The turning drive of a robot's tool runs the length of the forearm through another, hollow shaft. This is the plain stretch between its two machined ends. Those ends have spigots of 10.19 mm diameter, 16 long, and their shoulders are 925 mm apart.

Speed goes up to 2,970 rpm and torque to 16 N m; a reducer of 81:1 follows. The nearest ball bearings are 977 mm apart. In between it is held only by a plastic steady with a 14.5 mm bore, 457 mm from the front shoulder. At assembly the complete shaft is pushed through the rubber lip of a 14 mm shaft seal in the hollow shaft's front end and then through that steady, so nothing on it may stand proud or be sharp. 300 a year.

Whirling decides this part. A long thin shaft at 2,970 rpm wants much stiffness for little mass, and the steady's 14.5 mm bore caps the diameter. I take drawn S355 tube, 14.287 mm outside with a 2 mm wall; a solid bar of that diameter would whirl at a speed 19% lower.

Taken as pinned at its bearings, the tube would still whirl at about 2,250 rpm without the steady. With it, the longer free span is 494 mm and the figure rises to some 8,800 rpm.

Torsion is 16,000 x 7.14 / 2,990 = 38 MPa. The tube winds up by 3.6°, which the reducer brings down to 0.04° at the tool.

It is sawn to 925 mm. The 10.29 mm bore takes the spigots, the ends are welded in, and the shaft is then straightened and the seams dressed flush and polished so that it passes the seal and the steady.

The model, in FreeCAD:

```python
"""Inner shaft, along z; its front end, which meets the front shoulder, is at z = 112."""

import FreeCAD as App
import Part
from FreeCAD import Vector

STUB_FRONT = 34
STUB_REAR = 1113
SHAFT_BAR = 14.287

PAIR_DEPTH = 52
INNER_JOURNALS = (STUB_FRONT + PAIR_DEPTH, STUB_REAR - PAIR_DEPTH + 2)
SHAFT_WALL, SHAFT_TUBE = 2, (INNER_JOURNALS[0] + 26, INNER_JOURNALS[1] - 26)  # too long for the lathe in one piece

low, high = SHAFT_TUBE
outer = Part.makeCylinder(SHAFT_BAR / 2, high - low, Vector(0, 0, low))
inner = Part.makeCylinder(SHAFT_BAR / 2 - SHAFT_WALL, high - low, Vector(0, 0, low))

result = outer.cut(inner)
Part.show(result)
```
